- Upright at each corner of the open frame of a small underwater vehicle. It joins an upper and a lower rail and sets the frame's height of 180 mm.
- Datum: the post's foot. Two rails, 15 mm square, butt against one face with their centres at 7.5 and 172.5 mm.
- A 15 mm square cross bar butts against the inboard face at 7.5 mm. An M4 screw enters its core from outside, through the post. No cross bar meets the top.
- Corner brackets sit in both rail corners. Their tabs are 3.2 mm wide and 1 mm high; their M3 screws, at 34 and 146 mm, use nuts 5.5 mm wide and 2.4 mm thick.
- Sensors may be clamped anywhere along it later.
- Load: the 10.4 kg vehicle set down on one corner, doubled for a bump: about 200 N along the post.
- Fresh water, sometimes sea water.
- Eight a year.

The brackets need a groove that keys their tabs and holds a nut, and later sensors need the same groove at any height. Stock 15 mm T-slot profile in 6063-T6 gives this on all four faces. Its slot is 3.4 mm wide, over a nut room 5.7 mm wide.

The post is sawn to 180 mm, so it covers both rail ends. The only machining is one 4.5 mm hole right through, 7.5 mm from the foot, for the cross bar's M4 screw. That screw fixes the cross bar's station, which a bracket in a slot alone would leave to friction. The top has no cross bar and stays undrilled.

At the hole about 106 mm² of section remains, so 200 N gives 1.9 MPa. The slot and the screw set the size, not strength. Anodising protects the stock bar in water, but the saw and the drill leave both ends and the hole bare, and the hole holds a stainless screw. These places get jointing compound at assembly, and the frame is rinsed after sea water. At eight a year, a saw and a drill are all the tooling it needs.

The model, in CadQuery:

```python
"""Corner post. z = 0 is at mid-height, so the foot is at z = -90; the cross bar's screw runs along x."""

import cadquery as cq

HEIGHT = 180  # takes the round hull between the cross bars
BAR, BAR_R, CORE_D = 15, 1, 3.3
SLOT_W, LIP, NUT_ROOM_W, NUT_ROOM_DEPTH, SLOT_DEPTH = 3.4, 1.1, 5.7, 3.6, 4.5  # T-slot for M3 nuts, 5.5 wide
CLEAR = {2.5: 2.9, 3: 3.4, 4: 4.5}  # clearance holes

bar = (
    cq.Workplane("XY")
    .box(BAR, BAR, HEIGHT)
    .edges("|Z")
    .fillet(BAR_R)
    .faces(">Z")
    .workplane()
    .hole(CORE_D)
)

face = BAR / 2
side = [
    (face + 1, SLOT_W / 2),
    (face - LIP, SLOT_W / 2),
    (face - LIP, NUT_ROOM_W / 2),
    (face - NUT_ROOM_DEPTH, NUT_ROOM_W / 2),
    (face - SLOT_DEPTH, SLOT_W / 2),
]
slot = (
    cq.Workplane("XY")
    .polyline(side + [(x, -y) for x, y in reversed(side)])
    .close()
    .extrude(HEIGHT / 2, both=True)
)
for angle in (0, 90, 180, 270):
    bar = bar.cut(slot.rotate((0, 0, 0), (0, 0, 1), angle))

drilled = (
    cq.Workplane("YZ", origin=(0, 0, (BAR - HEIGHT) / 2))
    .circle(CLEAR[4] / 2)
    .extrude(BAR, both=True)
)

result = bar.cut(drilled)
```
